- The plate holds a 100 W servo motor in a robot's forearm and lets its belt be tensioned.
- Datum: the motor's axis in mid-travel; X is the direction of the belt.
- Motor: 40 mm square with 4.4 mm corners, 0.7 kg, with a 30 mm pilot and two M4 screws on a 46 circle, at 45° and 225°. It hangs through a 44 × 41 window (X × Y) with 6.5 mm corners in the forearm.
- Forearm: a milled recess 52 × 68 (X × Y) with 8 mm corners, 5.5 deep. Its floor has four M4 threads at (±11, ±26).
- The belt needs 1.5 mm of travel each way.
- Belt pull is about 120 N with pretension, reversing quickly. The plate may not creep.
- It works under a sealed cover. 400 a year.

Steel serves here because the motor's screws thread straight into the plate: 5 mm of S235 gives M4 seven turns and still lies below the recess's edge. It is laser-cut, tapped and zinc plated.

At 46 × 64 mm the plate keeps 3 mm free at each end of the recess, twice the travel. Four slots, 4.5 × 7.5 mm, give the 1.5 mm each way. The motor can't use it all in a window with 6.5 mm corners: the 7 mm heads of its screws meet them after 1.2 mm and its own corners do after 1.3 mm, and at 1.5 mm they would overlap by 0.2 and 0.15 mm. The forearm's designer is therefore asked to mill the window with 5 mm corners, which leaves the screw heads 0.4 mm and the motor's corners 0.5 mm free at full travel. In a forearm without them the belt gets only 1.2 mm each way. The plate is the same for both windows. A bare screw head would sink into a slot's edges, so the screws carry 8 mm hardened washers.

Friction holds the tension. At 3 N·m each M4 clamps with about 3 / (0.2 × 0.004) = 3.75 kN, and four of them at a friction of 0.15 hold 2.2 kN, far above the belt's 120 N. The pilot hole is 30.2 mm.

The part in build123d (millimetres):

```python
"""J5 motor plate."""

import math
from dataclasses import dataclass
from build123d import *

CLEAR = {3: 3.4, 4: 4.5, 5: 5.5, 6: 6.6, 10: 11}


def polar(r, angle, centre=(0, 0)):
    return centre[0] + r * math.cos(math.radians(angle)), centre[1] + r * math.sin(math.radians(angle))


def ring(d, count, start=0, centre=(0, 0)):
    return [polar(d / 2, start + 360 * k / count, centre) for k in range(count)]


def corners(a, b, centre=(0, 0)):
    return [(centre[0] + i * a, centre[1] + j * b) for i, j in ((1, -1), (1, 1), (-1, 1), (-1, -1))]


def rounded_box(x0, x1, y0, y1, r):
    return [(x1 - r, y0 + r, r), (x1 - r, y1 - r, r), (x0 + r, y1 - r, r), (x0 + r, y0 + r, r)]


@dataclass(frozen=True)
class Motor:
    """AC servo motor: flange face on z = 0, shaft up; stator, brake and encoder follow each other downward."""
    watts: int
    torque: float
    grams: int
    square: float
    pilot: float
    pcd: float
    screw: int
    shaft_d: float
    shaft: float
    stator: float
    brake: float
    encoder: float
    key: tuple  # DIN 6885 A: width and height, length, and its middle above the flange; servos come with a 3 mm key in an 8 mm shaft

    @property
    def length(self):
        return self.stator + self.brake + self.encoder

    @property
    def holes(self):
        return ring(self.pcd, 4 if self.square == 60 else 2, 45)

    @property
    def flange(self):
        return self.square / 10 + 1

    def socket(self, k):
        """The middle of the power (k = 0) or encoder (k = 1) plug, beside the encoder."""
        return self.square / 2 - 6.5, (k - 0.5) * 12, 7 - self.length


M100 = Motor(100, 0.32, 700, 40, 30, 46, 4, 8, 25, 50, 29, 16, (3, 14, 16))
PLATE_T, SLIDE = 5, 1.5  # motor plates, and their travel each way for belt tension
J5_SLOTS = corners(11, 26)
ACROSS = {"X": Plane.YZ, "Y": Plane.ZX, "Z": Plane.XY}  # points across an axis are (y, z), (z, x) and (x, y)


def outline(circles, z=0, axis="Z"):
    """The face inside a list of circles."""
    if len(circles) == 1:
        return ACROSS[axis].offset(z) * Face(Wire.make_circle(circles[0][2], Plane((*circles[0][:2], 0))))
    pairs = list(zip(circles, [*circles[1:], circles[0]]))
    normals = [math.degrees(math.atan2(b[1] - a[1], b[0] - a[0]) - math.acos(max(-1, min(1, round((a[2] - b[2]) / math.dist(a[:2], b[:2]), 12))))) for a, b in pairs]
    edges = []
    for (a, b), before, after in zip(pairs, normals[-1:] + normals, normals):
        sweep = (after - before) % 360 - (360 if a[2] < 0 else 0)
        edges.append(Edge.make_three_point_arc(*(polar(a[2], before + sweep * k / 2, a) for k in range(3))))
        if math.dist(polar(a[2], after, a), polar(b[2], after, b)) > 1e-3:
            edges.append(Edge.make_line(polar(a[2], after, a), polar(b[2], after, b)))
    return ACROSS[axis].offset(z) * Face(Wire(edges))


def motor_holes(motor):
    return [(motor.pilot + 0.2, [(0, 0)]), (motor.screw, motor.holes)]


circles = rounded_box(-23, 23, -32, 32, 7)
thickness = PLATE_T
holes = motor_holes(M100)
slots = (J5_SLOTS, 0)
windows = ()

with BuildPart() as plate:
    with BuildSketch():
        add(outline(circles))
        for d, points in holes:
            with Locations(*points):
                Circle(d / 2, mode=Mode.SUBTRACT)
        if slots:
            with Locations(*slots[0]):
                SlotCenterToCenter(2 * SLIDE, CLEAR[4], rotation=slots[1], mode=Mode.SUBTRACT)
        for window in windows:
            add(outline(window), mode=Mode.SUBTRACT)
    extrude(amount=thickness)

result = plate.part
```
